Pilots fix an action camera to the roof of their quadcopter and tilt it by hand. Datum: midway between the mount's four screws, on top of the 2 mm roof plate, nose towards −y; sizes in mm.

- The camera's foot has two fingers, 3 thick, with rounded ends of 7.5 radius. They fit a standard mount with gaps of 3.2 between its own 3 thick fingers. The camera's M5 thumb screw passes through from the right and needs a thread on the left.
- M3 × 5 screws come up through the roof at (±4.6, ±3.6).
- The roof ends 12.5 ahead of the datum.
- In flight the camera presses with 13 N. A hand may push with 100 N at the pivot, lengthwise or sideways.
- Crashes are frequent, so the part should be tough.
- Only 800 a year are made, and there is no money for a mould.

Without a mould, sintered PA12 gives this shape directly, and it is tough and about equally strong in all directions.

Three prongs, 3 mm thick with 3.2 mm gaps, follow the standard. The 5.2 mm bore lies 11.5 mm above the roof, so the camera's fingers swing 0.4 mm clear of the 3.6 mm floor. Each prong root has a 0.5 mm radius where it faces a gap, broken at the outer prongs by the cones of the four screw holes, which open through the floor; the outer faces meet the plinth at a sharp corner. A sideways push shared by three prongs bends each to about 33 N × 7.9 mm / 22.5 mm³ = 12 MPa. The cones leave an outer prong about 18.7 mm³ at the floor, which makes 14 MPa. Even trebled at the sharp corners, that is 42 MPa, and sintered PA12 bears about 48. This covers the hand but not a crash: a sharp notch costs PA12 most of its toughness, so the outer corners must get a 0.5 mm radius too, for which the plinth has room.

Nylon threads would wear, so metal takes the screws. A thin M5 nut is pressed into a hexagon pocket in the left prong, made 0.2 mm tight. Four brass M3 inserts go in from below. A lengthwise push pulls about 45 N on one of them. Their holes end in a cone that clears the screw tips and lets the powder out.

A 1 mm sole spreads the foot, and its pointed front stays within the roof.

The model, in build123d:

```python
"""Action camera mount."""

from build123d import *

EDGE = 0.3  # chamfer at the mouth of the nut's pocket
PRONG_T, PRONG_GAP, PRONG_R, PRONG_BORE = 3, 3.2, 7.5, 5.2
PRONG_AXIS = 11.5  # the camera's own prongs swing 0.4 clear of the floor
MOUNT_FLOOR = 3.6
PRONG_EDGE, PRONG_ROOT = 0.5, 0.5  # chamfer, and the radius at the roots in the gaps
MOUNT_BOSS = (0.9, 6.9)  # height and radius of the disc on the right, on which the camera's thumb screw bears
MOUNT_HALF, MOUNT_REAR = 9.1, 7.8  # sides and rear of plinth and sole
PLINTH_FRONT = (-5.3, 1.4)  # where the plinth's front corners begin, and their size
SOLE_T = 1
SOLE_NOSE = [(0, -12.8, 6), (MOUNT_HALF, -6.3, 2)]
NUT_BOSS = (6.8, 5.7)  # radii at the root and the face of the nut's boss, on the left
MOUNT_NUT = (8, 2.5)  # across flats and thickness of the captive thin nut, ISO 4035 M5
NUT_GRIP = 0.2  # by which its pocket is narrower
MOUNT_SCREWS = (4.6, 3.6)  # four, below the inner faces of the outer prongs
INSERT_D, INSERT_L = 4, 3
INSERT_ROOF = 3.3
ABOVE = (Align.CENTER, Align.CENTER, Align.MIN)
BELOW = (Align.CENTER, Align.CENTER, Align.MAX)


def outline(corners):
    """A face with rounded corners."""
    with BuildSketch() as shape:
        with BuildLine():
            FilletPolyline([c[:2] for c in corners], radius=[c[2] for c in corners], close=True)
        make_face()
    face = shape.face()
    return face if face.normal_at().Z > 0 else -face


def flipped(corners):
    return [(-x, *rest) for x, *rest in reversed(corners)]


def whole(half):
    return half + flipped(half)


def pair(x, y):
    return [(x, y), (-x, y)]


def four(x, y):
    return pair(x, y) + pair(x, -y)


def arch(radius):
    """A prong's side: upright edges under a half circle about the bore."""
    with BuildSketch() as side:
        Rectangle(2 * radius, PRONG_AXIS, align=(Align.CENTER, Align.MIN))
        with Locations((0, PRONG_AXIS)):
            Circle(radius)
    return side.sketch


pitch = PRONG_T + PRONG_GAP
half = pitch + PRONG_T / 2
(front, corner), (nut_af, nut_t) = PLINTH_FRONT, MOUNT_NUT
axis = Plane((0, 0, PRONG_AXIS), (0, 0, 1), (1, 0, 0))
with BuildPart() as mount:
    for x in (-pitch, 0, pitch):
        with BuildSketch(Plane.YZ.offset(x - PRONG_T / 2)):
            add(arch(PRONG_R))
        extrude(amount=PRONG_T)
    chamfer(mount.edges().filter_by(Plane.YZ).filter_by(lambda e: e.center().Z > 1), PRONG_EDGE)
    # The floor between the prongs, bevelled at both ends, with a cove at each root.
    with BuildSketch(Plane.YZ):
        Polygon(*whole([(PRONG_R, 0), (PRONG_R, MOUNT_FLOOR - PRONG_EDGE), (PRONG_R - PRONG_EDGE, MOUNT_FLOOR)]), align=None)
    extrude(amount=pitch, both=True)
    with BuildSketch(Plane.XZ):
        with Locations(pair(pitch / 2, MOUNT_FLOOR)):
            Rectangle(PRONG_GAP, PRONG_ROOT, align=(Align.CENTER, Align.MIN))
            RectangleRounded(PRONG_GAP, PRONG_R, PRONG_ROOT, align=(Align.CENTER, Align.MIN), mode=Mode.SUBTRACT)
    extrude(amount=PRONG_R - PRONG_EDGE, both=True)
    with BuildSketch():
        Polygon(*whole([(MOUNT_HALF - corner, front - corner), (MOUNT_HALF, front), (MOUNT_HALF, MOUNT_REAR)]), align=None)
    extrude(amount=MOUNT_FLOOR - PRONG_EDGE)
    with BuildSketch():
        add(outline(SOLE_NOSE + whole([(MOUNT_HALF, MOUNT_REAR, 0)]) + flipped(SOLE_NOSE[1:])))
    extrude(amount=SOLE_T)
    with Locations(axis.offset(-half)):
        Cylinder(MOUNT_BOSS[1], MOUNT_BOSS[0], align=BELOW)
    with Locations(axis.offset(half)):
        Cone(*NUT_BOSS, MOUNT_HALF - half, align=ABOVE)
    with BuildSketch(axis.offset(MOUNT_HALF)):
        RegularPolygon((nut_af - NUT_GRIP) / 2, 6, major_radius=False)
    extrude(amount=-nut_t, mode=Mode.SUBTRACT)
    with Locations(axis.offset(MOUNT_HALF)):
        Cone(nut_af / 2, nut_af / 2 + EDGE, EDGE, align=BELOW, mode=Mode.SUBTRACT)
        Hole(PRONG_BORE / 2)
    # The insert holes end in a cone, which clears the screws' tips and lets the powder out.
    with Locations(four(*MOUNT_SCREWS)):
        Cylinder(INSERT_D / 2, INSERT_L, align=ABOVE, mode=Mode.SUBTRACT)
        with Locations((0, 0, INSERT_L)):
            Cone(INSERT_ROOF / 2, 0, INSERT_ROOF / 2, align=ABOVE, mode=Mode.SUBTRACT)

result = mount.part
```
